We need the seal between a clear culture chamber and the glass it stands on. Take the chamber's seat as datum, measuring outward from the well's edge, which is 46.5 x 19.9 mm with 0.6 mm corners.

The seat is a flat face 1.9 mm wide, open to the well and walled on its outer side. In it runs a groove from 0.6 to 1.4 mm out, 0.7 mm deep. The glass lies 1.4 mm from the seat, give or take 0.1 mm. The clamp can supply about 30 N in all.

The seal must stay with the chamber when that is lifted off, and leave the glass clean. Its inner side touches medium and cells for three weeks at 37 °C, so there should be no pocket on that side. It is irradiated and may sit clamped for three years. Yearly need: 300,000.

Only 30 N is available for a run of about 135 mm, so the seal must be soft and narrow where it touches. I use liquid silicone of 20 Shore A, moulded as a wedge: 1.6 mm wide at its back, 1.8 mm high, with a 0.3 mm tip rounded to 0.15 mm. In the 1.4 mm gap it is squeezed 0.4 mm, or 22%, and between 17 and 26% as the glass varies. I estimate 26 N at 0.4 mm, to be tested. Where the glass lies nearest, the full 0.5 mm would take about 33 N, more than the clamp's 30 N, so there the squeeze stops near 0.46 mm, or 26%, which is still ample to seal.

The inner face starts flush with the well's edge and leans out only 0.2 mm, so it carries the wall on to the glass without a pocket. The back leaves about 0.3 mm of the seat free on the outside for the rubber to bulge into.

To stay with the chamber, it has a tongue 0.9 mm wide that wedges in the 0.8 mm groove. The tongue is 0.55 mm deep, with 0.25 mm chamfers to lead it in, and leaves room in the groove for the rubber it displaces.

The part in FreeCAD (millimetres):

```python
"""Gasket. Its back lies on z = 0; the bead points up and the tongue down."""

import math

import FreeCAD as App
import Part
from FreeCAD import Vector

WELL_L, WELL_W, WELL_R = 46.5, 19.9, 0.6  # 9.4 cm2 of growth area inside the gasket's tip
LAND = 0.6
GROOVE_W = 0.8
BEAD_W, BEAD_H, BEAD_EDGE, TIP_W, TIP_OUT, TIP_R = 1.6, 1.8, 0.3, 0.3, 0.2, 0.15
TONGUE_W, TONGUE_H, TONGUE_LEAD = 0.9, 0.55, 0.25  # wedges in the groove

Z = Vector(0, 0, 1)
corner_x, corner_y = WELL_L / 2 - WELL_R, WELL_W / 2 - WELL_R


def at(out, z):
    """Point of the section, which stands at the left end of the well's back edge."""
    return Vector(-corner_x, WELL_W / 2 + out, z)


def round_corner(before, corner, after, radius):
    """Arc that rounds the corner between two straight lines."""
    u = (before - corner).normalize()
    v = (after - corner).normalize()
    half = u.getAngle(v) / 2
    length = radius / math.tan(half)
    middle = corner + (u + v).normalize() * (radius / math.sin(half) - radius)
    return Part.Arc(corner + u * length, middle, corner + v * length)


inner, outer = LAND + (GROOVE_W - TONGUE_W) / 2, LAND + (GROOVE_W + TONGUE_W) / 2

# Section, with the bead's tip rounded and the tongue's end chamfered
tip_in, tip_out = at(TIP_OUT, BEAD_H), at(TIP_OUT + TIP_W, BEAD_H)
arc_in = round_corner(at(0, 0), tip_in, tip_out, TIP_R)
arc_out = round_corner(tip_in, tip_out, at(BEAD_W, BEAD_EDGE), TIP_R)
outline = Part.makePolygon([
    arc_out.EndPoint,
    at(BEAD_W, BEAD_EDGE),
    at(BEAD_W, 0),
    at(outer, 0),
    at(outer, -TONGUE_H + TONGUE_LEAD),
    at(outer - TONGUE_LEAD, -TONGUE_H),
    at(inner + TONGUE_LEAD, -TONGUE_H),
    at(inner, -TONGUE_H + TONGUE_LEAD),
    at(inner, 0),
    at(0, 0),
    arc_in.StartPoint,
])
tip = Part.LineSegment(arc_in.EndPoint, arc_out.StartPoint)
section = Part.Face(Part.Wire([arc_in.toShape(), tip.toShape(), arc_out.toShape()] + outline.Edges))

# Two sides and two corners, then the same turned half round
center = Vector(-corner_x, corner_y, 0)
long_side = section.extrude(Vector(2 * corner_x, 0, 0))
corner = section.revolve(center, Z, 90)
short_side = section.rotated(center, Z, 90).extrude(Vector(0, -2 * corner_y, 0))
half_ring = [long_side, corner, short_side, corner.mirror(Vector(0, 0, 0), Vector(0, 1, 0))]
other_half = [s.rotated(Vector(0, 0, 0), Z, 180) for s in half_ring]
gasket = half_ring[0].multiFuse(half_ring[1:] + other_half).removeSplitter()

result = gasket
Part.show(result)
```
